On the operator's side of a granulator's feed box, a 10 mm plastic pane needs a facing that spreads the pull of its screws and carries two signs, 120 × 60 and 100 × 158 mm. From the middle of the box's foot (x along, z up, in mm), M8 screws pass at (−112, 83), (126, 83), (126, 194), (126, 305), (−84, 376), (−196, 243) and (87, 417), M6 screws from the collar at (±70, 29), and the signs centre on (0, 130) and (0, 241), each held by four 2 mm grooved pins set 4 mm in from its edges. The box's front runs through (−143, 0), (−143, 79), (−217, 207) and (−217, 489), its back stands upright at x 143, the collar leaves a 2.5 mm gap beside the pane, the 28 kg box tilts by 60°, and the yearly need is 300.

The gap beside the pane sets the thickness. A 2 mm sheet leaves 0.5 mm to slide the box into its collar, and is still stiff enough to spread the screws' load over the plastic. I use DC01, laser-cut flat, brushed and powder-coated; there is nothing to bend. The brushing breaks the cut edges by 0.2 to 0.5 mm on both faces before coating: left square, they could cut the operator's hand and would hold little powder.

The outline follows the box: 286 mm wide at the foot, out to x −217 where the box bulges, and 440 mm tall at the back. Its upper edge slopes down toward the bulge and leaves the pane above it clear.

The seven M8 holes are 9 mm and the two M6 holes 6.6 mm, enough play to line up pane, plate and collar. The eight holes for the signs' pins are different. They must grip a 2 mm pin, so they are drilled to 2 mm, not left as the laser cuts them.

The part in FreeCAD (millimetres):

```python
"""Near side plate. Heights count from the floor; the box's foot is at z = 541."""

import FreeCAD as App
import Part
from FreeCAD import Vector

AXIS_Z = 435
BLOCK_H = 105
COLLAR_Z = AXIS_Z + BLOCK_H
COLLAR_H = 60
COLLAR_SCREWS = [(x, COLLAR_Z + COLLAR_H / 2) for x in (-70, 70)]
BOX_X = 143
BOX_Z = COLLAR_Z + 1
BOX_LEFT = -217
NECK_Z = 1215
PLATE_T = 2
BRUSHED_EDGE = (0.2, 0.5)  # the break on the cut edges, both faces, before coating; they are drawn square
NECK_LEFT = 65
HOOD = [(NECK_LEFT - 1, NECK_Z), (38, NECK_Z), (BOX_LEFT, 1030), (BOX_LEFT, 748), (-BOX_X, 620), (-BOX_X, BOX_Z)]
SIDE_PLATE = [(BOX_X, BOX_Z), (BOX_X, 981), (-20, 981), (BOX_LEFT, 839), *HOOD[3:]]
PLATE_BOLTS = [(-112, 624), (126, 624), (126, 735), (126, 846), (-84, 917), (-196, 784)]
SHARED_BOLT = (87, 958)  # through side plate, pane and chute
WARNING_PLATE = (120, 60)
SERVICE_PLATE = (100, 158)
RIVET_D = 2
RIVET_INSET = 4
BOX_SIGNS = [(WARNING_PLATE, (0, 671)), (SERVICE_PLATE, (0, 782))]
CLEAR = {3: 3.4, 4: 4.5, 5: 5.5, 6: 6.6, 8: 9, 10: 11, 12: 13.5}
Y = Vector(0, 1, 0)
SIDES = (-1, 1)


def corners(length, width):
    return [(i * length / 2, j * width / 2) for i in SIDES for j in SIDES]


def drill(shape, points, d):
    holes = [Part.makeCylinder(d / 2, PLATE_T, Vector(x, -PLATE_T / 2, z), Y) for x, z in points]
    return shape.cut(holes)


def sign_rivets(signs):
    return [(x + u, z + v) for (length, width), (x, z) in signs for u, v in corners(length - 2 * RIVET_INSET, width - 2 * RIVET_INSET)]


def make_far_side_plate():
    outline = [Vector(x, -PLATE_T / 2, z) for x, z in SIDE_PLATE]
    plate = Part.Face(Part.makePolygon(outline + outline[:1])).extrude(Y * PLATE_T)
    plate = drill(plate, [*PLATE_BOLTS, SHARED_BOLT], CLEAR[8])
    return drill(plate, COLLAR_SCREWS, CLEAR[6])


result = drill(make_far_side_plate(), sign_rivets(BOX_SIGNS), RIVET_D)
Part.show(result)
```
